A small air cylinder needs a plug in its open lower end, to guide the piston's stem and seat the return spring. Heights are above the face around the housing's hole, with which the plug must lie flush.

- Housing: hole 17 mm, with a groove 18.2 across from 1.5 to 3.35. A keyway to the rear is 5 wide and 2.3 high. Side walls 20.2 apart and a front wall reach 9.5 below the face around the hole.
- Stem: 9.8 mm, with flats 7.4 apart and a third flat 4 behind the axis. Above the flats it is round, and that shoulder comes down to 3.4. It slides 3.6 mm, greased, and must not turn. Side load is up to about 30 N.
- Spring: 13 outside, 0.9 wire, lower end at 2.5, pushing down with up to 14 N.
- The piston's underside comes down to 11.2, and an 11 mm spigot on it to 9.7. Neither may touch the plug.

It goes in from below with one push, over the stem, and a dealer must be able to take it out by hand. Air must pass it freely. Service is at 5 to 60 °C; 1,500 a year.

Guiding, locking and springing in one piece point to acetal: it slides well on a coated stem and bends without cracking. At 1,500 a year a plain two-plate mould is worth having, since the arms, key and shaped hole would each need cutting otherwise.

The plug is a cup, 13.6 mm inside at its floor, which centres the spring. It is 10.8 mm tall and so stays 0.4 mm below the piston. The lowest 3 mm has no draft, to sit square in the housing; the rest tapers by 0.75°.

Two arms, 1.25 mm thick and 9 mm long, hang from the rim. Their barbs bend in by 0.45 mm on the way to the groove, a strain of about 1.5%. Their free ends lie at the underside, and air passes through the 1.2 mm gaps around them. The housing leaves only 0.05 mm outside the arms, so they cannot be pinched together. To release the plug, fine pliers with 1 mm tips reach into the gaps beside one arm, grip it across its 4.4 mm width and draw its end inward by about 0.6 mm, which takes some 5 N. That side of the plug then drops by up to 0.3 mm, which keeps its barb out of the groove while the other arm is drawn in likewise. The hole follows the stem's three flats with 0.2 mm of play, and the key holds that angle in the housing.

CAD program (CadQuery, mm):

```python
"""Guide plug, built up from its underside, with +y to the rear.

CAVITY_Z, CATCH_Z, FLOOR_Z and PISTON_BACK_Z count from a level 14 above that underside.
"""

from math import radians, tan
import cadquery as cq

STROKE = 3.6
EDGE = 0.3
CAVITY_Z = -14
FLOOR_Z = 12
MOUTH_D = 17  # the housing's hole
CATCH_Z = -12.5
KEYWAY_W = 5
SIDE_PLAY = 0.2
FORK_W = 7.6
PISTON_HEAD_L = 11.2
PISTON_BACK_Z = FLOOR_Z - PISTON_HEAD_L
GUIDE_D, GUIDE_PLAY = 10, 0.2  # the stem's opening in the plug
TONGUE_T = FORK_W - SIDE_PLAY
FLAT_Y = 4  # a third flat, at the rear: the plug fits one way only
DRAFT = 0.75
PLUG_D, PLUG_T, PLUG_SEAT_L, PLUG_LEAD = MOUTH_D - 0.1, 2.5, 3, 0.4  # the seat has no draft
CUP_D, PLUG_R = 13.6, 0.4  # the spring's seat, and the radius of inside corners
OVERRUN = 0.4  # left under the piston at the end of its stroke: the plug bears only the spring
PLUG_L = PISTON_BACK_Z - STROKE - OVERRUN - CAVITY_Z
ARM_W, ARM_T, ARM_L, ARM_GAP = 4.4, 1.25, 9, 1.2  # two snap arms hang from the rim; drawing their ends inward frees the plug
BARB_D, BARB_LAND, BARB_ANGLE, BARB_ARC = MOUTH_D + 0.9, 0.3, 25, 28
BARB_Z = CATCH_Z - CAVITY_Z
KEY_W, KEY_T, KEY_Y = KEYWAY_W - GUIDE_PLAY, 2, 10.5


def half_section(*points):
    """A closed outline through points (diameter, z), to revolve about z."""
    return cq.Workplane("XZ").polyline([(d / 2, z) for d, z in points]).close()


def arm_gaps():
    """The room behind and beside each snap arm of the plug, open to its underside."""
    back = PLUG_D / 2 - ARM_T
    inner, outer = back - ARM_GAP, back + ARM_T + ARM_GAP
    arm_y, gap_y = ARM_W / 2, ARM_W / 2 + ARM_GAP
    gap = (
        cq.Workplane("XY")
        .polyline([
            (inner, -gap_y), (outer, -gap_y), (outer, -arm_y), (back, -arm_y),
            (back, arm_y), (outer, arm_y), (outer, gap_y), (inner, gap_y)])
        .close()
        .extrude(ARM_L, taper=DRAFT)
        .faces(">Z").edges().fillet(PLUG_R)
    )
    return gap.union(gap.rotate((0, 0, 0), (0, 0, 1), 180))


spread = 2 * tan(radians(DRAFT))
rim_d, cup_mouth_d = PLUG_D - spread * (PLUG_L - PLUG_LEAD - PLUG_SEAT_L), CUP_D + spread * (PLUG_L - PLUG_T)
root_d = PLUG_D - ARM_T
ramp = (BARB_D - root_d) / 2 / tan(radians(BARB_ANGLE))

# Cup for the spring
plug = (
    half_section(
        (0, 0), (PLUG_D - 2 * PLUG_LEAD, 0), (PLUG_D, PLUG_LEAD), (PLUG_D, PLUG_SEAT_L), (rim_d, PLUG_L - PLUG_LEAD),
        (rim_d - 2 * PLUG_LEAD, PLUG_L), (cup_mouth_d, PLUG_L), (CUP_D, PLUG_T), (0, PLUG_T))
    .revolve(360, (0, 0), (0, 1))
    .faces(">Z").edges(cq.selectors.RadiusNthSelector(0)).chamfer(EDGE)
    .edges("%CIRCLE").edges(cq.selectors.RadiusNthSelector(0)).fillet(PLUG_R)
)

# Opening with the stem's three flats, and its lead-in
flats = (
    cq.Workplane("XY")
    .center(0, FLAT_Y + GUIDE_PLAY / 2 - GUIDE_D / 2)
    .rect(TONGUE_T + GUIDE_PLAY, GUIDE_D)
    .extrude(PLUG_T)
)
opening = cq.Workplane("XY").circle(GUIDE_D / 2).extrude(PLUG_T).intersect(flats)
reach = CUP_D / 2 - 2 * PLUG_R
plug = (
    plug.cut(opening)
    .edges(cq.selectors.BoxSelector(
        (-reach, -reach, PLUG_T - 0.1), (reach, reach, PLUG_T + 0.1), boundingbox=True))
    .chamfer(PLUG_LEAD)
)

# Snap arms and their barbs
plug = plug.cut(arm_gaps())
barb = half_section(
    (root_d, BARB_Z), (BARB_D, BARB_Z), (BARB_D, BARB_Z + BARB_LAND), (root_d, BARB_Z + BARB_LAND + ramp)
).revolve(BARB_ARC, (0, 0), (0, 1))
for turn in (0, 180):
    plug = plug.union(barb.rotate((0, 0, 0), (0, 0, 1), turn - BARB_ARC / 2))

# Key
key = (
    cq.Workplane("XZ", origin=(0, KEY_Y, 0))
    .center(0, KEY_T / 2)
    .rect(KEY_W, KEY_T)
    .extrude(KEY_Y - CUP_D / 2)
    .edges("|Y and >Z").chamfer(PLUG_LEAD)
)
plug = plug.union(key)

result = plug
```
